- Rides on the lift carriage of a wafer robot and interrupts a light barrier just past each end of the 438 mm stroke.
- Datum: the midpoint between two M3 threads on the carriage's flat rear face. The threads are 10 mm apart, one above the other. x points sideways, to the sensors; the carriage's edge is at x = 7.
- Sensors: two fixed forks, one above the other, with slots 5 mm wide at x = 21. Seen from the rear face, the slots begin 1 mm forward and end 10 mm forward.
- With the carriage at the bottom, the lower beam is 11 mm below the datum. At the top, the upper beam is 11 mm above it.
- Each beam must break 1 mm past the end of the stroke.
- Speed up to 250 mm/s; no load but its own weight.
- Cleanroom air. Make 300 a year.

One part can serve both sensors if its two edges do the switching. The beams lie 11 mm below and above the datum at the ends of the stroke, and must break 1 mm later. So the flag reaches 10 mm each way and is 20 mm high.

I laser cut it from 1 mm 304 sheet, with one bend. The sheet blocks the light, needs no coating and keeps its shape when a hand brushes it.

- The flat part lies on the carriage's rear face and passes the forks' tips with 1 mm to spare.
- The bent vane stands at x = 21, in the middle of the 5 mm slot, with 2 mm free on each side.
- The vane reaches 7.5 mm forward of the face. That puts it 6.5 mm into the slot and leaves 2.5 mm to the slot's floor.
- Two 3.4 mm holes take the M3 screws, and keep the flag from turning once these are tight. Until then their play lets it tilt by 0.4 mm in 10, which moves the vane's edges up or down by 0.8 mm, and the trip points with them. So set the flag square to the carriage's edge before tightening; that leaves 0.2 mm of play up and down.

CAD program (OpenSCAD, mm):

```openscad
// Limit flag. The origin is the brief's datum, but x runs the other way: the vane stands at x = -21.
// Forward is -y. SENSOR_X and FLAG_X are measured from the robot's middle; only their difference counts here.

$fn = 96;

SENSOR_X = -72;
FLAG_H = 20;
FLAG_T = 1;
FLAG_X = -51;
FLAG_HEEL = 5;
FLAG_VANE = 7.5;
FLAG_SCREWS = [-5, 5];  // heights from the middle of the flag
CLEAR_M3 = 3.4;
eps = 0.01;

// The area within the bend, rounded with radius r about the bend's centre.
module within_bend(r, over = 0) {
    x = SENSOR_X - FLAG_X + 1.5 * FLAG_T;
    y = -FLAG_T;
    low = -FLAG_VANE - over;
    end = FLAG_HEEL + over;

    hull() {
        translate([x, y]) circle(r);
        translate([x, low]) square([end - x, y + r - low]);
        translate([x - r, low]) square([end - x + r, y - low]);
    }
}

// The section of the sheet, bent with an inside radius of its thickness.
module folded() {
    difference() {
        within_bend(2 * FLAG_T);
        within_bend(FLAG_T, eps);
    }
}

difference() {
    linear_extrude(FLAG_H, center = true) folded();

    for (z = FLAG_SCREWS)
        translate([0, FLAG_T / 2, z])
            rotate([90, 0, 0])
                cylinder(d = CLEAR_M3, h = FLAG_T + 2 * eps, center = true);
}
```
